A household cleaning robot parks over a dock and charges through two contacts on its underside. This part is one of those contacts.

- Datum: the contact's centre, on its lower face.
- The dock's sprung pin touches within 6 mm of the centre in any direction and slides as the robot drives on and off.
- It carries 24 V at 1 A. A wire of 1.2 mm outside diameter is soldered on from inside the robot.
- The plastic floor at this place is 3.0 mm thick. It has two slots, each 1.3 mm wide and 5.6 mm long, 20.3 mm apart between centres and 2 mm behind the datum.
- It must not loosen or turn under the pin's rubbing.
- Damp floors and cleaning water reach it.
- 60,000 a year.

A sliding contact that gets wet needs a conductive metal that forms well and a surface that does not tarnish. I choose 0.4 mm brass, stamped in a progressive die and nickel-plated.

The plate is 18.8 × 15 mm, so the pin still lands on metal when the robot parks 6 mm off. Its corners have a radius of 1.2 mm. Two tabs, 5 mm wide, rise through the floor's slots and are folded inward by 2.5 mm once in place. Plate and folds grip the 3.0 mm floor between them, with no screw or glue. Two tabs also stop the plate from turning.

The folded end lies flat inside the robot and gives the wire somewhere to be soldered. A tab's section is 5 × 0.4 = 2 mm², ample for 1 A.

The model, in build123d:

```python
"""Charging pad."""

import math
from build123d import *

WALL = 2.4
DRAFT = 1.0
UNDERSIDE = 10
FLOOR = UNDERSIDE + WALL
PAD_L = 21
PAD_W = 15
PAD_T = 0.4
PAD_FACE = 9
PAD_TAB_W, PAD_TAB_Y, PAD_FOLD = 5, -2, 2.5
PAD_PLATE_L, PAD_CORNER, PAD_TAB_H = PAD_L - 2.2, 1.2, FLOOR - PAD_FACE + PAD_FOLD - 0.06  # the tabs before they are folded


def polygon(points, radius=0):
    with BuildSketch(mode=Mode.PRIVATE) as shape:
        Polygon(*points, align=None)
        if radius:
            fillet(shape.vertices(), radius)
    return shape.sketch


def oblong(xs, ys, radius=0):
    (x0, x1), (y0, y1) = sorted(xs), sorted(ys)
    return polygon([(x0, y0), (x1, y0), (x1, y1), (x0, y1)], radius)


def span(middle, width):
    return middle - width / 2, middle + width / 2


def sided(side, values):
    """x values, or points, for the right (1) or the left (-1) side."""
    return [(side * v[0], *v[1:]) if isinstance(v, tuple) else side * v for v in values]


def prism(sketch, start, end, taper=DRAFT):
    """The sketch at height start, drawn to height end, narrowing on its way."""
    solids = []
    for face in sketch.faces():
        solid = Solid.extrude(face, (0, 0, end - start))
        if taper:
            sides = [side for side in solid.faces() if abs(side.normal_at().Z) < 0.5]
            solid = solid.draft(sides, Plane.XY, taper * math.copysign(1, end - start))
        solids.append(solid.moved(Pos(0, 0, start)))
    return solids[0] if len(solids) == 1 else Part(solids)


def pad(sketch, start, end, taper=DRAFT):
    add(prism(sketch, start, end, taper))


folded = True

x, top, bend = PAD_L / 2 - PAD_T / 2, FLOOR - PAD_FACE + PAD_T / 2, 1.5 * PAD_T
end = [(x, top), (x - PAD_FOLD, top)] if folded else [(x, PAD_TAB_H)]
with BuildPart() as contact:
    with BuildSketch(Plane.XZ.offset(-PAD_TAB_Y)):
        with BuildLine():
            FilletPolyline(*sided(-1, end[::-1]), (-x, PAD_T / 2), (x, PAD_T / 2), *end, radius=bend)
        trace(line_width=PAD_T)
    extrude(amount=PAD_TAB_W / 2, both=True)
    pad(oblong(span(0, PAD_PLATE_L), span(0, PAD_W), PAD_CORNER), 0, PAD_T, 0)

result = contact.part
```
